Inside a robot's neck, a part is needed on top of a 30 mm square steel post, to which it is welded. The plastic neck wall, 39 mm in inner radius, is bonded round it, and the 1 kg head stands on its upper face with a ring from 30 to 38.7 mm radius. A cable connector with an M8 × 1 thread and a hexagon 10 across flats screws in from above, 23.5 mm behind the post's axis. Someone may push the head with 70 N, 142 mm above this part. The post ends 2 mm below the upper face. 150 are needed yearly.

The head's ring needs a flat seat, so nothing may stand above the upper face except the connector, which fits inside the ring. A plain disc does this.

The push gives 70 × 0.142 = 10 N m. If the glued rim had to pass all of it on, a 6 mm edge at 38.85 radius would see 10,000 / (π × 38.85² × 6) = 0.35 MPa of shear, which is little for a structural adhesive. The same 6 mm give the fine M8 thread six full turns, so the connector needs no nut below, where no hand can reach.

The radius leaves 0.15 mm for the glue, and the window, 30.2 square, centres the post. Between window and thread 4.4 mm of steel remain. The disc is laser-cut from mild steel, then tapped, and painted with the welded frame while thread and rim are masked.

The part in build123d (millimetres):

```python
"""Neck plate."""

from build123d import *

WALL = 3
BOND_GAP = 0.15  # adhesive between a fitting and the shell under it
TORSO = [  # height, half width, depth to the front, depth to the back, fullness
    (866, 95, 95, 95, 2), (886, 95, 95, 95, 2), (905, 96, 89, 89, 2.1), (925, 100, 84, 84, 2.3), (970, 113, 83, 92, 2.7),
    (1025, 127, 85, 97, 3.5), (1070, 131, 86, 98, 4.4), (1125, 131, 85, 97, 4.8), (1165, 131, 80, 91, 4.8), (1186, 131, 74, 82, 4.6),
    (1196, 130, 70, 76, 4.4), (1203, 126, 67, 72, 4.2), (1208, 118, 64, 68, 3.9), (1214, 102, 60, 63, 3.4), (1222, 78, 54, 56, 2.8),
    (1229, 58, 48, 49, 2.3), (1236, 47, 44, 44, 2.1), (1246, 42, 42, 42, 2), (1270, 42, 42, 42, 2), (1340, 42, 42, 42, 2)]
NECK_R = TORSO[-1][1]
PLATE_T = 6
TUBE = 30
TUBE_CORNER = 3
TUBE_PLAY = 0.2
FOOT = 100
NECK_SOCKET_Y = 23.5


def drill(holes):
    """Through holes in the piece at hand, from (place, size) pairs."""
    for at, size in holes:
        with Locations(at):
            Cylinder(size / 2, 40, mode=Mode.SUBTRACT)


NECK_BORE = 2 * (NECK_R - WALL)


def tube_plate(radius, holes, window=(TUBE + TUBE_PLAY, TUBE + TUBE_PLAY)):
    """A disc, or a rounded square if no radius is given, with a window that locates a tube."""
    with BuildSketch() as outline:
        Circle(radius) if radius else RectangleRounded(FOOT, FOOT, 8)
        RectangleRounded(*window, TUBE_CORNER, mode=Mode.SUBTRACT)
        for at, size in holes:
            with Locations(at):
                Circle(size / 2, mode=Mode.SUBTRACT)
    return outline.sketch


def neck_plate_outline():
    return tube_plate(NECK_BORE / 2 - BOND_GAP, [])


with BuildPart() as plate:
    extrude(neck_plate_outline(), PLATE_T)
    drill([((0, NECK_SOCKET_Y), 8)])  # M8 x 1, for the face's connector

result = plate.part
```
